Two glossy blue eyes are to fill the windows of a small toy robot's mask, sit flush with it and stay in place when a child pokes them. From the axis of a 2.2 mm screw that crosses the head on its centre line, each window has its corners at 3.3/-0.3, 7.3/-2.2, 9.1/-1.8, 9.1/1.7 and 3.7/1.4 mm (outward/up) and narrows forward by 1° a side; the screw's boss and its seat, which is 7 mm across, leave 1.1 mm between them, and from the rear of that gap the mask's face lies about 7 mm ahead at the windows' inner ends and 4 mm at the outer ends. The yearly number is 100,000.

Two loose lenses would mean two small pieces to place and glue. I join them by a plate behind the mask, so a single moulding drops in from the rear.

The plate measures 18 x 5.2 mm and is 1.1 mm thick, which fills the gap in the screw's path. A 2.4 mm hole lets the screw through, and tightening the head clamps the plate. It joins both eyes behind the mask, so they cannot come out forwards. The screw's seat backs only the plate's middle, out to 3.5 mm from the axis, and the eyes overhang it. If a fingertip pushes with 50 N over some 80 mm², an eye of 17 mm² takes 11 N, about 3.1 mm beyond the seat's edge. The plate then bends at 6 x 11 x 3.1 / (5.2 x 1.1²) = 33 MPa, about half of the 60 MPa at which polycarbonate yields.

The material is blue polycarbonate, which is tough and takes its gloss from a polished mould. Each eye is a prism with 0.12 mm of play at every side of its window and the same 1° taper. Its front follows the slope of the mask. The gate is on the plate, out of sight.

Each eye is cored from the rear by a pocket that follows its outline. Solid eyes would not keep their gloss: they would be up to 3.5 mm thick, while the 1.1 mm plate that feeds them freezes about (3.5/1.1)² = 10 times sooner, so their fronts would sink. The pocket leaves 0.8 mm at the sides and 0.9 mm behind the front, which then freezes before the plate, in about (0.9/1.1)² = 0.7 of its time. With walls of 1.1 mm the pocket could start only 5 mm outward of the screw's axis, where the eye is 2.3 mm high, and the mould's core would end there in a knife edge. With 0.8 mm it starts at 4.4 mm, about 0.3 mm high, and widens to a height of about 1.8 mm at its outer end, at 8.2 mm. It stays 0.9 mm clear of the screw's seat, so the plate is whole at the seat's edge, where it bends most.

The model, in CadQuery:

```python
"""Eyes, drawn in their place in the robot: Z is the height above the floor, with the screw's axis at Z 125. They face -Y, and the rear of the screw's gap is at Y -3."""

import cadquery as cq

DRAFT = 1
THIN = 1.1
CLEAR = 2.4
MASK = [(0, -11.8, 124), (0, -11, 112), (10, -6.5, 124)]
EYE = [(3.3, 124.7), (7.3, 122.8), (9.1, 123.2), (9.1, 126.7), (3.7, 126.4)]
EYES_Y = -3
EYE_PLAY, EYE_WALL = 0.12, 0.8  # the wall is thinner than the plate that feeds it, so that the eyes' fronts don't sink
HEAD_SCREW_Z = 125


def eye_prisms(play, wall=0):
    """Both eyes, drawn in by the play at their sides and by the wall at the mask's front."""
    a, b, c = (cq.Vector(*corner) for corner in MASK)
    mask_front = cq.Plane(origin=a, xDir=c - a, normal=(b - a).cross(c - a))
    beyond = cq.Workplane(mask_front).workplane(offset=-wall).rect(60, 60).extrude(20)
    eye = (
        cq.Workplane("XZ", origin=(0, EYES_Y, 0))
        .polyline(EYE)
        .close()
        .offset2D(-play, "intersection")
        .extrude(8, taper=DRAFT)
        .cut(beyond)
    )
    return eye.union(eye.mirror("YZ"))


def eye_pockets():
    """The rooms that core the eyes, open at the rear of the plate."""
    return eye_prisms(EYE_PLAY + EYE_WALL, EYE_PLAY + EYE_WALL)


plate = (
    cq.Workplane("XZ", origin=(0, EYES_Y, HEAD_SCREW_Z))
    .rect(18, 2 * 2.6)
    .circle(CLEAR / 2)
    .extrude(THIN)
)

result = plate.union(eye_prisms(EYE_PLAY)).cut(eye_pockets())
```
